Job: carry a 4.1 kg telescope barrel on a tripod's socket, so that it can pan and tilt. Datum: the socket's top face on the vertical pan axis.

Below it, the socket has a 20 mm bore, 32 mm deep, and a top face 27 mm across. A hand screw with a 4.4 mm point enters from the side at 23 mm depth; it must hold the stem down and lock the pan.

The tilt axis is horizontal, 14 mm above the datum. On it swings the barrel's 6 mm tongue, centred on the pan axis, with an end radius of 10 mm and an 18 × 1 mm fibre washer on each face. From 11.5 mm off the tilt axis the tongue widens to a 20 mm round, whose shoulder must clear the stem at every tilt. An 8 mm bolt passes through. Its 22 mm head bears straight on one washer and has a flat 8 mm from the bolt's axis, which must rest on something so that the bolt can't turn. On the other side, springs start 9 mm from the pan axis and pull with 900 N. The tilt brakes with up to 3.5 N m and swings 64 degrees each way. 500 a year.

The bolt's head already backs one washer, so the stem needs only one cheek. It is 5 mm thick, from 4 to 9 mm off the pan axis. Washer and springs press on its two sides directly opposite each other, so the 900 N squeezes the cheek and doesn't bend it.

On the head's side the metal is cut down to a ledge 8.05 mm below the tilt axis. The bolt's flat lies on it with 0.05 mm of play. That fit is why ledge and pivot hole are finished in one set-up. The slot's floor leaves 0.5 mm under the tongue.

Downwards, a 19.94 mm spigot, 30 mm long, turns in the bore. A groove 5 mm wide and 16.5 mm across at its floor takes the screw's point, which keeps the stem from lifting at any heading. A 24 mm foot carries the weight on the socket's face.

The stem is turned from brass C360 with a round head of 11 mm radius, then milled.

CAD program (OpenSCAD, mm):

```openscad
// Stem.

$fn = 96;

CAP_D = 72;
EDGE = 0.5;
PIVOT_Z = 14;
STEM_D = 22;
STEM_FOOT_D = 24;
STEM_FOOT = 3;
FORK_W = 18;
FORK_PLAY = 0.3;
FORK_DEPTH = 10.5;
LUG_T = 6;
BOLT_M = 8;
BOLT_FLAT = 8;
LEDGE_PLAY = 0.05;
FIBRE_T = 1;
FORK_GAP = LUG_T + 2 * FIBRE_T;
LOCK_DROP = 23;
PAN_BORE = 20;
PAN_L = 30;
PAN_GROOVE_D = 16.5;
PAN_GROOVE_W = 5;

floor = PIVOT_Z - FORK_DEPTH;

// Two blocks to cut away above z; they leave flats square to y, that far across.
module flats(across, z) {
    for (s = [-1, 1])
        translate([0, s * (across + CAP_D) / 2, z + CAP_D / 2])
            cube(CAP_D, center = true);
}

module stem_blank() {
    pan_r = (PAN_BORE - 0.06) / 2;
    rotate_extrude()
        polygon([
            [0, -PAN_L],
            [pan_r - EDGE, -PAN_L],
            [pan_r, -PAN_L + EDGE],
            [pan_r, -LOCK_DROP - PAN_GROOVE_W / 2],
            [PAN_GROOVE_D / 2, -LOCK_DROP - PAN_GROOVE_W / 2],
            [PAN_GROOVE_D / 2, -LOCK_DROP + PAN_GROOVE_W / 2],
            [pan_r, -LOCK_DROP + PAN_GROOVE_W / 2],
            [pan_r, 0],
            [STEM_FOOT_D / 2, 0],
            [STEM_FOOT_D / 2, STEM_FOOT - EDGE],
            [STEM_FOOT_D / 2 - EDGE, STEM_FOOT],
            [STEM_D / 2, STEM_FOOT],
            for (a = [0 : 360 / $fn : 90])
                [STEM_D / 2 * cos(a), PIVOT_Z + STEM_D / 2 * sin(a)]
        ]);
}

module fork() {
    translate([-STEM_D, -FORK_PLAY / 2 - (FORK_GAP + FORK_PLAY) / 2, floor])
        cube([2 * STEM_D, FORK_GAP + FORK_PLAY, 2 * STEM_D]);
}

module ledge() {
    translate([-STEM_D, -2 * STEM_D, PIVOT_Z - BOLT_FLAT - LEDGE_PLAY])
        cube(2 * STEM_D);
}

module bolt_hole() {
    translate([0, 0, PIVOT_Z])
        rotate([-90, 0, 0])
            cylinder(d = BOLT_M, h = STEM_D);
}

difference() {
    stem_blank();
    flats(FORK_W, floor);
    fork();
    ledge();
    bolt_hole();
}
```
